- Closes the access hatch over a carrier's rear wheel drives, and keeps rain off them.
- Hatch in a 3 mm steel top plate: 440 wide, 125 long. Datum: centreline, front edge of the hatch, top of the plate.
- Seal: closed-cell foam, 3 mm free, squeezed to 2.
- Neighbours: other lids end 20 ahead of the hatch; load-cell pads start at ±233. Behind the hatch there are 100 mm of plate to use.
- The plate can take threads ahead of and behind the hatch, but not beside it. Behind the hatch, nuts must clear a wall welded under the plate: it runs across 6 to 9 behind the opening, and its sides run back from there, from about ±120 out to ±148.
- Steelwork overhead comes down to 25 above the plate.
- Opened for service only. 40 a year.

This lid is short from front to back, so it can be a plain flat plate. Screws along both long edges, 135 to 140 apart, hold the foam down, and 3 mm sheet is stiff enough between them without folded edges. It also stays low: plate and screw heads end about 8 above the deck, well under the 25 allowed.

The outline is 456 × 188. It laps the hatch by 8 at each side, which is what the load-cell pads leave with 5 to spare, by 18 in front and by 45 behind. Eight M5 screws stand in two rows, 9 ahead of the hatch and 35 behind it.

Laser-cut 5052, anodised, needs no tooling and no paint.

The part in CadQuery (millimetres):

```python
"""Deck lid, drawn in its place on the carrier: the hatch's front edge lies at y = 680, the plate's top at z = 477."""

import cadquery as cq

CLEAR = {2: 2.5, 3: 3.4, 4: 4.5, 5: 5.5, 6: 6.6, 8: 9, 10: 11, 20: 21}  # clearance holes
SHEET = 3
SQUEEZED = 2
TUB_TOP = 477
REAR_LID, REAR_LID_SCREWS = (228, 662, 850), [(x, y) for x in (-205, -70, 70, 205) for y in (671, 840)]  # half width, front, rear

LID_SEAT = TUB_TOP + SQUEEZED

half_width, front, rear = REAR_LID
lid = (
    cq.Workplane("XY", origin=(0, (front + rear) / 2, LID_SEAT))
    .rect(2 * half_width, rear - front)
    .extrude(SHEET)
    .edges("|Z")
    .fillet(4)
    .faces(">Z")
    .workplane(origin=(0, 0, 0))
    .pushPoints(REAR_LID_SCREWS)
    .hole(CLEAR[5])
)

result = lid
```
